Housing for the worm gear that swings a robot's arm, inside the hull. Origin: turret axis, wheel's mid-plane; x rearward, z up, mm.

- Worm wheel: 78 across the teeth.
- Worm: along x at y −47.6. Bearings 35 × 11 at x −37 to −26 and 39 to 50. Thrust 5.5 kN.
- Motor plate at x 48: M4 on a 31 square round the worm.
- Slewing bearing: outer ring 90, z 14 to 27. A collar presses on it; its 116 flange lies at z 30, with twelve M4 on a 106 circle.
- Lower cover at z −22.5: spigot 80, five M3 on an 87 circle.
- Hull wall at x −59: M6 at y −58 and 36, z ±14.
- Post from below: M6 at (39, 39).
- Angle sensor: M6 barrel, 13.2 long under its head, at 110°, z −13, its tip 1 mm from a 68 ring.
- Floor at z −49, deck at 34.
- Holds grease. 150 a year.

Everything here hangs on two axes, 47.6 mm apart and square to each other, so the housing is one piece, milled from 6061-T6 plate. The body is 107 × 118 × 45 mm, with a 116 mm round boss on top for the collar.

The worm's bore is 35 mm all the way from the motor side, so both bearing seats are cut in one set-up and lie in line. It is blind at the front: it takes the thrust there and lets no grease out. Under it 5 mm of wall remains.

The wheel runs in an 80 mm room, which also centres the lower cover. Above it a 90 mm seat starts at z 14. The boss ends at z 29.7, which leaves 0.3 mm under the collar's flange, so the collar's screws clamp the bearing and not the housing.

The sensor's head tightens on a spot face 48.2 mm from the axis: 34 + 1 + 13.2. That sets its gap without a gauge.

The model, in FreeCAD:

```python
"""Turret housing."""

import math

import FreeCAD as App
import Part
from FreeCAD import Vector

HULL_X = (165, 793)
WALL_T = 8
LEAD_ANGLE, WHEEL_TEETH = 5, 36


class BIG:
    module = 2
    half = 22.5
    rim = 48
    room = 40
    end = 48
    screw_r = 43.5
    cover_angles = (330, 30, 90, 150, 210)
    flange = 3
    ring = (58, 68, 6)
    reader_d, reader_z, reader_length = 6, 13, 13.2
    worm_bearing = (15, 35, 11)
    nose_bearing = (15, 35, 11)
    worm_front = 26
    worm_r = module / math.sin(math.radians(LEAD_ANGLE)) / 2
    wheel_r = module * WHEEL_TEETH / math.cos(math.radians(LEAD_ANGLE)) / 2
    centres = round(worm_r + wheel_r, 1)
    worm_nose = worm_front + nose_bearing[2]


READERS = {"turret": (110, -1)}  # where each angle reader looks in, and at which side of the wheel
READER_GAP = 1
TURRET_READER_SEAT = BIG.ring[1] / 2 + READER_GAP + BIG.reader_length  # the reader's head tightens on this face, which sets its gap
TUBE = 45
MOTOR_PLATE_SCREW = 15.5
TURRET_X = 232
SLEW_BEARING = (60, 90, 13)
SLEW_Z = 14
COLLAR_D = 116
COLLAR_Z = (20, 30)
COLLAR_SCREW_R = 53
HOUSING_TOP = COLLAR_Z[1] - 0.3  # the gap under the collar's flange lets its spigot squeeze the bearing's split outer ring
TURRET_SCREWS = [(y, z) for y in (-58, 36) for z in (-14, 14)]
TURRET_POST = (39, 39)
PITCH = {3: 0.5, 4: 0.7, 6: 1}
PX = Vector(1, 0, 0)
NX = Vector(-1, 0, 0)
PZ = Vector(0, 0, 1)
NZ = Vector(0, 0, -1)


def polar(r, angle, z=0):
    return Vector(r * math.cos(math.radians(angle)), r * math.sin(math.radians(angle)), z)


def ring(r, count, start=0, z=0):
    return [polar(r, start + 360 * k / count, z) for k in range(count)]


def drill(body, spots, way, d, depth):
    for spot in spots:
        body = body.cut(Part.makeCylinder(d / 2, depth, spot, way))
    return body


def tap(body, spots, way, m, depth):
    """A blind thread, with the tap drill's room under it."""
    body = drill(body, spots, way, m, depth)
    return drill(body, spots, way, m - PITCH[m], depth + 2 * PITCH[m])


def funnel(body, spots, way, mouth, d):
    for spot in spots:
        body = body.cut(Part.makeCone(mouth / 2, d / 2, (mouth - d) / 2, spot, way))
    return body


def seat(body, spots, way, d, depth):
    """A bore with a lead-in."""
    body = drill(body, spots, way, d, depth)
    return funnel(body, spots, way, d + 0.8, d)


COLLAR_RING = ring(COLLAR_SCREW_R, 12, 15, HOUSING_TOP)
MOTOR_PLATE_SCREWS = [(i * MOTOR_PLATE_SCREW, j * MOTOR_PLATE_SCREW) for i in (-1, 1) for j in (-1, 1)]


def gear_room(body, j, name, cover_sides=(-1, 1)):
    """Cuts the wheel's room, the worm's bore, and the threads of covers, motor plate and angle reader."""
    angle, side = READERS[name]
    body = drill(body, [Vector(0, 0, -j.half)], PZ, 2 * j.room, 2 * j.half)
    body = seat(body, [Vector(j.end, -j.centres, 0)], NX, j.worm_bearing[1], j.end + j.worm_nose)
    body = drill(body, [Vector(0, -j.centres, 0)], NX, j.nose_bearing[1] - 5, j.worm_nose + 1)
    body = tap(body, [Vector(j.end, y - j.centres, z) for y, z in MOTOR_PLATE_SCREWS], NX, 4, 9.5)
    for s in cover_sides:
        body = tap(body, [polar(j.screw_r, a, s * j.half) for a in j.cover_angles], Vector(0, 0, -s), 3, 9 - j.flange)
    return drill(body, [polar(j.room - 1, angle, side * j.reader_z)], polar(1, angle), j.reader_d, 25)


front, low = HULL_X[0] + WALL_T - TURRET_X, -BIG.centres - TUBE / 2
angle, side = READERS["turret"]

housing = Part.makeBox(BIG.end - front, BIG.rim - low, 2 * BIG.half, Vector(front, low, -BIG.half))
# the upright edges, but for the sharp one below the motor plate
corners = [e for e in housing.Edges
           if abs(e.CenterOfMass.z) < 0.01 and not (e.CenterOfMass.x > 0 and e.CenterOfMass.y < 0)]
housing = housing.makeFillet(3, corners)
collar = Part.makeCylinder(COLLAR_D / 2, HOUSING_TOP - BIG.half, Vector(0, 0, BIG.half))
housing = housing.fuse(collar).removeSplitter()

housing = gear_room(housing, BIG, "turret", [-1])
housing = seat(housing, [Vector(0, 0, HOUSING_TOP)], NZ, SLEW_BEARING[1], HOUSING_TOP - SLEW_Z)
housing = tap(housing, COLLAR_RING, NZ, 4, HOUSING_TOP - COLLAR_Z[0])
housing = tap(housing, [Vector(front, y, z) for y, z in TURRET_SCREWS], PX, 6, 12)
housing = drill(housing, [polar(TURRET_READER_SEAT, angle, side * BIG.reader_z)], polar(1, angle), 12, 12)
housing = tap(housing, [Vector(*TURRET_POST, -BIG.half)], PZ, 6, 12)

result = housing.removeSplitter()
Part.show(result)
```
